A connector housing on a robot joint is open at the top so that its leads can be reached, and needs a removable cover against dust and fingers. From the middle of its back edge, the housing's top face is 36 wide and 20 deep, with a channel 21 wide that starts 3 from the back, and M2 threads 14 to either side at 2.5 and 12.5 from the back; at the front, a connector flange stands 0.2 above that face, so the cover must stop there. Two are needed for each set of joints, 800 a year.

Nothing loads the cover except a fingertip, so a flat blank of 5052 sheet, 1 thick, is enough over a 21 wide channel. It is cut by laser in one operation, with no bends and no tool.

The blank is 35 wide, 0.5 short of the housing on each side, so small errors in the holes never leave an edge hanging over. It is 20 deep and ends flush behind the connector flange. Corners are rounded to 1.

Four holes of 2.4 clear the M2 screws. They lie over the solid sides of the housing, outside the channel, so the screws stay away from the leads.

The part in FreeCAD (millimetres):

```python
"""Block lid."""

import FreeCAD as App
import Part
from FreeCAD import Vector

METRIC = {
    2: {"clearance": 2.4},
    2.5: {"clearance": 2.9},
    3: {"clearance": 3.4},
    4: {"clearance": 4.5},
}
BLOCK_W = 36
BLOCK_L = 20
LID_T = 1
LID_SCREWS = [(x, -y) for x in (-14, 14) for y in (2.5, 12.5)]
SOCKET_M = 2

lid = Part.makeBox(BLOCK_W - 1, BLOCK_L, LID_T, Vector(-(BLOCK_W - 1) / 2, -BLOCK_L, 0))
corners = [e for e in lid.Edges if e.BoundBox.ZLength > LID_T / 2]
lid = lid.makeFillet(1, corners)

for x, y in LID_SCREWS:
    lid = lid.cut(Part.makeCylinder(METRIC[SOCKET_M]["clearance"] / 2, LID_T + 2, Vector(x, y, -1)))

result = lid
Part.show(result)
```
